A satellite receiver with a built-in compass must stand clear of the power leads in a drone's frame. It weighs 35 g and has a socket for an 8 mm mast. Please design the mast.

It stands on the upper face of the floor plate, over a 4.5 mm hole for an M4 x 8 screw from below; that plate is 2 mm thick. The top plate, also 2 mm, begins 40 mm higher and has an 8.3 mm hole on the same axis. Hold the receiver at least 70 mm above the top plate. Engine vibration may reach 10 g, and spray drifts over everything. Nothing magnetic may stand near the compass. One per aircraft, 120 a year.

The receiver's socket sets 8 mm, and the compass rules out ordinary steel. A sawn length of 6061 bar is enough.

At 122 mm long, the mast puts the receiver 122 - 42 = 80 mm above the top plate. The hole in that plate steadies it with 0.15 mm of play all round, so a single screw at the foot will do, if it is set with medium thread locker. Shaken loose, it would let the mast turn, and the compass would then give a false heading. At 10 g the receiver pulls sideways with 3.4 N. About 88 mm above the plate, that makes 300 N mm, or 300 / 50 = 6 MPa in the bar, so a tube would gain little.

The foot has an M4 thread 9 mm deep. The screw enters 6 mm and can't reach its end.

CAD program (CadQuery, mm):

```python
"""Antenna mast."""

import math
import cadquery as cq

PITCH = {3: 0.5, 4: 0.7, 5: 0.8, 6: 1.0}
RUN_OUT = 3  # pitches of drilled hole under a blind thread
POINT = 140  # drill point
MAST_D = 8
MAST_H = 122
MAST_THREAD = 9


def tapped(d, depth):
    """A blind thread, with the tap drill's run-out under it."""
    drill = (d - PITCH[d]) / 2
    bottom = depth + RUN_OUT * PITCH[d]
    tip = bottom + drill / math.tan(math.radians(POINT / 2))
    return (
        cq.Workplane("XZ")
        .polyline([(0, 0), (d / 2, 0), (d / 2, depth), (drill, depth), (drill, bottom), (0, tip)])
        .close()
        .revolve(360, (0, 0), (0, 1))
    )


mast = cq.Workplane("XY").circle(MAST_D / 2).extrude(MAST_H).cut(tapped(4, MAST_THREAD))

result = mast
```
